Pressing this button in the nose of a vacuum cleaner's head opens a valve inside. Datum: tank axis and floor; the nose points to -x.

- Window in the cover: 59 mm wide, from height 431 to 472. The face round it leans back, from radius 157 at the foot to 143 at the top; the button should lie flush.
- Bearings: two open slots, 4.8 mm wide, in 2.8 mm plates 36 mm either side of the middle, at x -154.5, height 356. Ribs of the cover close them from above.
- Valve: its screw head stands at x -89, top at 367.9. It must go down about 6 mm. It pushes back with 17.5 N, rising by 0.65 N/mm.
- Stops on the cover at x -126.2, above height 465, 27 mm either side of the middle.
- At most 25 N from the finger.
- Live wires run nearby.
- 60,000 a year.

A push toward the rear has to become a push downward, so the button is a bell crank in one piece. It is moulded in flame-retardant PC-ABS, stiff and good-looking enough for a visible face.

The panel follows the leaning face of the nose and fills the window with small gaps. Only the window's lowest 9 mm are not flush: there the panel stands upright and sinks up to 2.5 mm below the face, to pass behind the cover. It then runs down to two 4.4 mm pivots, which are simply laid in their slots.

A rib in the middle plane forms the arm, 3 mm thick at the front and, with its draft, 1.6 mm over the valve. Its underside, at 368.2, stands 0.3 mm above the valve's screw, so the valve can shut fully. The rib climbs behind the panel as a gusset and ends at height 430, below the window. It is nearly 3 mm thick on a wall of at most 2.5 mm, far over the usual 60%, so it leaves a sink mark. There the cover hides it; a gusset that ran on up behind the window would mark the visible face. The panel can carry the push above that alone: 25 N at its top edge, 41 mm higher, bends a section 58 mm wide and 2.25 mm thick with about 21 MPa, and PC-ABS yields near 50 MPa.

The valve is 65.5 mm from the pivot, the panel's middle 95.5 mm. The valve's 21.6 N at full stroke therefore need 15 N at the middle and 19 N at the window's foot. Until the panel's top meets the stops it turns 5.7°: 9.5 mm at the finger, about 6 mm at the valve.

CAD program (FreeCAD, mm):

```python
"""Cleaning button. A bell crank: the panel in the nose stands on two pivots, and its arm presses the valve."""

import math

import FreeCAD as App
import Part
from FreeCAD import Vector

WALL, PLAY = 2.5, 0.3
DRAFT = 0.7
SLIGHT = 0.55
NOSE_SEAM = 358
CREASE = 408
RECESS = [(169.5, NOSE_SEAM), (165, CREASE), (138.5, 485)]
BUTTON_HALF, BUTTON_Z = 29.5, (431, 472)
VALVE_X = -89
BUTTON_PIN = (-154.5, 356)
CRADLE_Y = 36
ARM_Z = 368.2


def tan(angle):
    return math.tan(math.radians(angle))


def wire_xz(points, y=0):
    return Part.makePolygon([Vector(x, y, z) for x, z in points + points[:1]])


def wire_yz(points, x):
    return Part.makePolygon([Vector(x, y, z) for y, z in points + points[:1]])


def rectangle(width, height, z):
    w, h = width / 2, height / 2
    return [(-w, z - h), (w, z - h), (w, z + h), (-w, z + h)]


def fillet_at(shape, point, radius):
    """Round the edge whose middle is nearest to the point."""
    edge = min(shape.Edges, key=lambda e: e.CenterOfMass.distanceToPoint(point))
    return shape.makeFillet(radius, [edge])


def button_skin(depth, z):
    """A point of the recess's floor, or so many walls behind it."""
    return RECESS[1][0] - 1.06 * WALL * depth - (z - CREASE) * (RECESS[1][0] - RECESS[2][0]) / (RECESS[2][1] - CREASE), z


BUTTON_FRONT = [(160, BUTTON_PIN[1] - 4), button_skin(1, 415), button_skin(1, BUTTON_Z[0] + 1), button_skin(0, BUTTON_Z[0] + 9), button_skin(0, BUTTON_Z[1] - PLAY)]

(low, high), (x, z) = BUTTON_Z, BUTTON_PIN
rear = [button_skin(1, high - PLAY), button_skin(1, low + 11), button_skin(1.9, low + 2), button_skin(1.9, 414.5), (157.5, z - 4)]


def panel_outline(t):
    """The panel's corners seen from the front, with every side moved inward by t."""
    wide, narrow = CRADLE_Y - 1.4, BUTTON_HALF - 0.2
    bottom, top = z + 2.6, z + 25
    shift = t * math.tan(math.atan2(wide - narrow, top - bottom) / 2)
    side = [(wide - t, z - 5 + t), (wide - t, bottom - shift), (narrow - t, top - shift), (narrow - t, high + 1 - t)]
    return side + [(-y, h) for y, h in reversed(side)]


panel = Part.makeLoft([
    wire_yz(panel_outline(0), -162),
    wire_yz(panel_outline(40 * tan(DRAFT)), -162 + 40),
], True, True)
button = Part.Face(wire_xz(BUTTON_FRONT + rear)).revolve(Vector(0, 0, 0), Vector(0, 0, 1), 360)
button = button.common(panel)

# pivots and arm
for s in (1, -1):
    pivot = Part.makeCylinder(4.4 / 2, 6, Vector(x, s * (CRADLE_Y - 2.5), z), Vector(0, s, 0))
    button = button.fuse(pivot)

arm_profile = Part.Face(wire_xz([
    (-159, z), (-145, ARM_Z), (VALVE_X + 5, ARM_Z), (VALVE_X + 5, ARM_Z + 8), (-138, 392),
    (-147, low - 3), (-153.5, low - 1), (-159, 414),  # the gusset ends below the window, so that no sink mark shows
], -5)).extrude(Vector(0, 10, 0))
arm_profile = fillet_at(arm_profile, Vector(VALVE_X + 5, 0, ARM_Z + 8), 2)
arm_profile = fillet_at(arm_profile, Vector(-138, 0, 392), 20)

narrowing = 2 * 78 * tan(SLIGHT)
arm = Part.makeLoft([
    wire_yz(rectangle(3, 140, 420), -160),
    wire_yz(rectangle(3 - narrowing, 140 - narrowing, 420), -160 + 78),
], True, True)
arm = arm.common(arm_profile)

result = button.fuse(arm)
Part.show(result)
```
